- Keeps dew and fingers off a belt drive on a steel upright.
- Datum: upright's outer face; y from the telescope's tilt axis, x from the centre line.
- M3 threads: x = ±63, y = -150 and -600.
- Inside: a clutch 46 mm across and its belt pulley 51.6 mm across at y = -118.5, on a stud ending 65 mm out; a geared motor up to 102 mm out, its belt pulley 28 mm across at y = -462; an idler reaching x = -50; a motor plate down to y = -614.
- A gear sector turns above y = -107, up to 24.2 mm out. The head must pass over it.
- The head enters a pocket in a printed guard: 105 mm wide, top edge at y = -88.5, floor 26 mm out.
- A motor cable leaves downward.
- No load but handling. Outdoors.
- Quantity: one a year.

A long, plain hood for one cart calls for folded sheet rather than a mould. Aluminium 5052-H32, 1.5 mm thick, folds without cracking, weighs little and takes paint.

The section is a channel 104 mm wide and 108 mm high. Its inside height of 106.5 mm clears the motor by 4.5 mm, and its walls clear the idler by 0.5 mm at the end of its travel. Brims of 18 mm turn outward to the four screws, so the cover comes off without touching the drive.

Above y = -120 the brims stop and the sides are cut back to 26.5 mm off the upright. The head thus passes 2.3 mm over the gear and sits in the guard's pocket with 0.5 mm round it. A folded flap covers the top, 5 mm from the clutch and 2.2 mm from its pulley. The fold leaves a slit 3 mm wide at each side, open upward, where dew would drip in; both are filled with polyurethane sealant before painting.

The lower end has a folded flap too, with its outer face at y = -625, 9.5 mm clear of the motor plate. Left open, 101 mm by 106.5 mm, this end would let a hand reach the belt on the motor pulley, about 150 mm above. The flap ends 2 mm off the upright and 8 mm short of the wall opposite the idler, and the water and the cable, 5 mm thick, leave through that slot. The designer of the wiring is asked to lead the cable down at x = 46.5, in the middle of the slot; it now hangs at x = 38, where the flap is.

CAD program (build123d, mm):

```python
"""Drive cover."""

from build123d import *

SIDES = (-1, 1)
CLEAR = {3: 3.4, 4: 4.5, 5: 5.5, 6: 6.6, 8: 9, 12: 12.5}
COVER_W, COVER_H, COVER_T, COVER_FLANGE, COVER_TOP, COVER_BOTTOM = 104, 108, 1.5, 18, -89, -625
COVER_STEP, COVER_CUT = -120, 26.5  # its head reaches over the wheel and into the guard
COVER_SLOT, COVER_GAP = 8, 2  # beside the lower flap, for cable and water, and between that flap and the upright
COVER_SCREWS = [(s * (COVER_W / 2 + 11), y) for y in (-150, -600) for s in SIDES]
RIGHT, NEAR = (1, 0, 0), (0, -1, 0)
CUT = Mode.SUBTRACT


def outline(*corners, on=Plane.XY):
    """A closed outline: (x, y) or (x, y, radius) at each corner."""
    with BuildSketch(on) as shape:
        Polygon(*[c[:2] for c in corners], align=None)
        for c in corners:
            if len(c) > 2:
                fillet(shape.vertices().sort_by_distance((c[0], c[1], 0))[0], c[2])
    return shape.sketch


def holes(points, d, z=0):
    """Through holes along z."""
    with Locations(*[(x, y, z) for x, y in points]):
        Hole(d / 2)


def block(low, high, mode=Mode.ADD):
    with Locations(low):
        Box(*(b - a for a, b in zip(low, high)), align=Align.MIN, mode=mode)


t, half, brim, h = COVER_T, COVER_W / 2, COVER_W / 2 + COVER_FLANGE, COVER_H
end, foot = COVER_TOP - 2 * t, COVER_BOTTOM + 2 * t
side = [(brim, 0), (brim, t), (half, t, t), (half, h, 2 * t)], [(half - t, h - t, t), (half - t, 0, 2 * t)]
flip = lambda corners: [(-c[0], *c[1:]) for c in corners]
with BuildPart() as cover:
    extrude(outline(*side[0], *flip(side[0])[::-1], *flip(side[1])[::-1], *side[1], on=Plane.XZ.offset(-end)), end - foot, dir=NEAR)
    block((-brim, COVER_STEP, 0), (brim, COVER_TOP, COVER_CUT), CUT)
    extrude(outline((end, h), (end, h - t), (end + t, h - t, t - 0.01), (end + t, COVER_CUT), (COVER_TOP, COVER_CUT), (COVER_TOP, h, 2 * t - 0.01), on=Plane.YZ),
            half - 3 * t, both=True)  # the slits at its sides are filled with sealant
    extrude(outline((COVER_BOTTOM, h, 2 * t - 0.01), (COVER_BOTTOM, COVER_GAP), (foot - t, COVER_GAP), (foot - t, h - t, t - 0.01), (foot, h - t), (foot, h),
                    on=Plane.YZ.offset(3 * t - half)), 2 * half - 4 * t - COVER_SLOT, dir=RIGHT)  # keeps fingers off the belt
    holes(COVER_SCREWS, CLEAR[3])

result = cover.part
```
